- Links a knee brace's outer shin upright to its hinge, and gears it to the thigh.
- Datum: the pivot; x forward, y down the upright, knee straight.
- Pivot: flanged bronze bush, 10 mm outside, pressed in from the leg side; 1 mm radius under its flange. Flange and washer leave 3.7 mm between them.
- Mating gear at (0, −25): module 1.25, 20 teeth, 20°, with a tooth on the line of centres. Each side turns 65°.
- Front stop: face at y = −8.5, from x = 11.4 forward. Rear stop, met after 65°: face at y = −6.3, from x = −12.8 to −16.
- Upright: moulded nylon, 5.8 mm thick, starting at y = 10. Its rear corner is cut back from about (−7.5, 11) to (−12, 22), to clear the rear stop. At y = 54 it spans about x = −6 to 17. Near y = 31 it bends 2° toward the leg, about a line slanted by 30°, whose front end is nearer the pivot.
- Load: 25 N m on the front stop.
- Sweat. 1,500 a year.

25 N m on a stop about 14.7 mm from the pivot is 1,700 N, too much for nylon teeth and faces. The arm is therefore 7075-T6 plate, 3.42 mm thick, which runs free in the 3.7 mm space.

It continues as a tang to y = 54, and the upright is moulded round it. Three 4.5 mm holes let the nylon through and lock it. At y = 26 its 17 mm of width gives 25,000 / (3.42 × 17² / 6) = 152 MPa; the bore's edge, with the bush's press, may reach 380, against 503 MPa yield.

Six teeth cover the 65° of travel, with a gap on the line of centres for the mating tooth. The toe lies flat on the front stop. The heel is angled so that it meets the rear stop squarely after 65°. Both spring from the sector with 6 mm radii.

3.42 mm is not a stock size, so 4 mm plate is first milled down to it. The blank is then laser-cut and rolled by 2°. Teeth and bore are then milled in one set-up, so they stay concentric. A 1.1 mm chamfer clears the bush's radius. Hard anodising resists sweat and wear; the bush's seat stays bare. Bare aluminium against bronze corrodes in sweat, so the bush is pressed in with retaining compound on its seat and under its flange, which seals the joint at both ends. What squeezes out is wiped off before it sets, so that pin and washer run free.

The model, in build123d:

```python
"""Shin arm."""

from collections import namedtuple
from functools import cache
from math import acos, copysign, cos, degrees, pi, radians, sin, tan
from build123d import *

ARM_T = 3.42
Cuff = namedtuple("Cuff", "way rings blend hold knee_front flatness crest heights slide")
SHIN = Cuff(-1, ((-100, 2, -2, 58), (-240, -6, -6.5, 50)), (-20, -125), 0, 35, 3.3, (-90, -40, -42, 86), range(-270, 31, 10), (0.37, -0.05, -1))
MODULE, TEETH, PRESSURE_ANGLE, BACKLASH = 1.25, 20, 20, 0.15
PITCH_R = MODULE * TEETH / 2
TIP_R, ROOT_R = PITCH_R + MODULE, PITCH_R - 1.25 * MODULE
TOOTH_STEP, SECTOR_TEETH = 360 / TEETH, 6
TOE, TOE_BACK = ((8, -8.5), (18, -8.5)), (18, -5)  # the face that meets the extension stop
HEEL = ((-10.2, 7), (-13.5, 14))  # meets the flexion stop squarely, and so cannot wedge it out
FACE_ROOT_R = 6  # where toe and heel spring from the sector
Arm = namedtuple("Arm", "cuff side first_tooth tang keys rolls")
SHIN_ARM = Arm(SHIN, -1, -TOOTH_STEP / 2, ((10, 9, 20), (10, 54, 5), (-4, 54, 5), (-7, 26, 30)), ((2, 15), (2, 24), (3, 47)), (((0, 31), -30, 2, 100),))
KEY_HOLE_D = 4.5  # the melt runs through these holes, and locks the tang in
BUSH_OD = 10  # its seat stays bare, and is sealed against sweat with retaining compound
BUSH_CHAMFER = 1.1
RIM_POINTS = 24


def trimmed(blank, wire):
    """What lies inside a closed wire that is drawn on a curved face."""
    return blank.split_by_perimeter(blank.make_holes([wire]).inner_wires()[0], Keep.INSIDE).face()


FROM_BELOW = Rot(180, 0, 0)


def to_leg(arm):
    """The way to the leg, along an arm's z."""
    return arm.side * arm.cuff.way


def polar(radius, angle):
    """A point of a sector, by its angle from the line of centres toward the back of the knee."""
    return Vector(-radius * sin(radians(angle)), -radius * cos(radians(angle)))


def tooth_half(radius):
    """Half the angle that an involute tooth spans at a radius."""
    involute = lambda angle: tan(angle) - angle
    base = PITCH_R * cos(radians(PRESSURE_ANGLE))
    return degrees(pi / (2 * TEETH) - BACKLASH / (4 * PITCH_R) + involute(radians(PRESSURE_ANGLE)) - involute(acos(min(base / radius, 1))))


def working_edge(arm):
    """An arm's machined edge: toe, teeth and heel."""
    flank = (PITCH_R * cos(radians(PRESSURE_ANGLE)), PITCH_R, TIP_R)
    middles = [arm.first_tooth + k * TOOTH_STEP for k in range(SECTOR_TEETH)]
    foot = lambda middle, side: polar(flank[0], middle + side * tooth_half(flank[0]))
    with BuildLine() as edge:
        for middle in middles:
            for side in (-1, 1):
                ThreePointArc(*(polar(r, middle + side * tooth_half(r)) for r in flank))
            ThreePointArc(*(polar(TIP_R, middle + side * tooth_half(TIP_R)) for side in (-1, 0, 1)))
        for a, b in zip(middles, middles[1:]):
            ThreePointArc(foot(a, 1), polar(ROOT_R, (a + b) / 2), foot(b, -1))
        for middle, side, face in ((middles[0], -1, TOE), (middles[-1], 1, HEEL)):
            root = polar(ROOT_R, middle + side * TOOTH_STEP / 2)
            RadiusArc(root, foot(middle, side), side * (flank[0] - ROOT_R))
            FilletPolyline(root, *face, radius=FACE_ROOT_R)
    return edge.wire()


def tang_edge(arm):
    corners = [TOE_BACK, *(corner[:2] for corner in arm.tang), HEEL[1]]
    return FilletPolyline(*corners, radius=[corner[2] for corner in arm.tang], mode=Mode.PRIVATE)


def arm_outline(arm):
    with BuildSketch() as outline:
        with BuildLine():
            add(working_edge(arm))
            Line(TOE[1], TOE_BACK)
            add(tang_edge(arm))
        make_face()
    return outline.sketch


@cache
def roll_starts(arm):
    """For each roll: where it begins on the flat (y runs through it), the radius of the sheet's middle, and its length."""
    starts = []
    for at, slant, angle, inside in arm.rolls:
        radius = copysign(inside + ARM_T / 2, angle)
        length = radius * radians(angle)
        starts.append((Pos(*at, ARM_T / 2) * Rot(0, 0, slant) * Pos(0, -length / 2), radius, length))
    return starts


def into_roll(start, x, y):
    return (start.inverse() * Pos(x, y)).position.Y


def rolled(arm, x, y, rolls=None):
    """The move that the rolls, or the first few of them, give to this spot of the flat."""
    move = Location()
    for start, radius, length in roll_starts(arm)[:rolls]:
        along = min(max(into_roll(start, x, y), 0), length)
        move *= start * Pos(0, 0, radius) * Rot(degrees(along / radius), 0, 0) * Pos(0, -along, -radius) * start.inverse()
    return move


def rolled_stretch(arm, face):
    """A stretch of the flat, made thick: it lies wholly within one roll, or in none."""
    x, y, _ = face.center()
    for k, (start, radius, length) in enumerate(roll_starts(arm)):
        if 0 < into_roll(start, x, y) < length:
            on_roll = lambda p: (rolled(arm, p.X, p.Y) * Pos(p)).position
            outline = Wire([Edge.make_spline([on_roll(edge @ (i / RIM_POINTS)) for i in range(RIM_POINTS + 1)]) for edge in face.edges()])
            reach, turn = 2 * face.bounding_box().diagonal, degrees(length / radius)
            line = Edge.make_line((-reach, 0, -radius - ARM_T / 2), (reach, 0, -radius - ARM_T / 2))
            cylinder = rolled(arm, x, y, k) * start * Pos(0, 0, radius) * Rot(turn / 2 - abs(turn), 0, 0) * Face.revolve(line, 2 * abs(turn), Axis.X)
            return Solid.thicken(trimmed(cylinder, outline), ARM_T, normal_override=Plane(rolled(arm, x, y)).z_dir)
    return rolled(arm, x, y) * Solid.extrude(face, (0, 0, ARM_T))


@cache
def arm_blank(arm):
    flat = arm_outline(arm)
    for start, _, length in roll_starts(arm):
        for along in (0, length):
            flat = split(flat, Plane(start * Pos(0, along) * Rot(90, 0, 0)), keep=Keep.BOTH, mode=Mode.PRIVATE)
    with BuildPart() as part:
        add([rolled_stretch(arm, face) for face in flat.faces()])
    return part.part


def bush_mouth(arm):
    """The middle of the bore on the arm's leg side; z points to the leg."""
    return Pos(0, 0, ARM_T) if to_leg(arm) > 0 else FROM_BELOW


@cache
def toothed_arm(arm):
    blank = arm_blank(arm)
    with BuildPart() as part:
        add(blank)
        with Locations(bush_mouth(arm)):  # the chamfer takes the bend under the bush's flange
            CounterSinkHole(BUSH_OD / 2, BUSH_OD / 2 + BUSH_CHAMFER, counter_sink_angle=90)
        with Locations([rolled(arm, *key) * Pos(key) for key in arm.keys]):
            Cylinder(KEY_HOLE_D / 2, 3 * ARM_T, mode=Mode.SUBTRACT)
    return part.part


result = toothed_arm(SHIN_ARM)
```
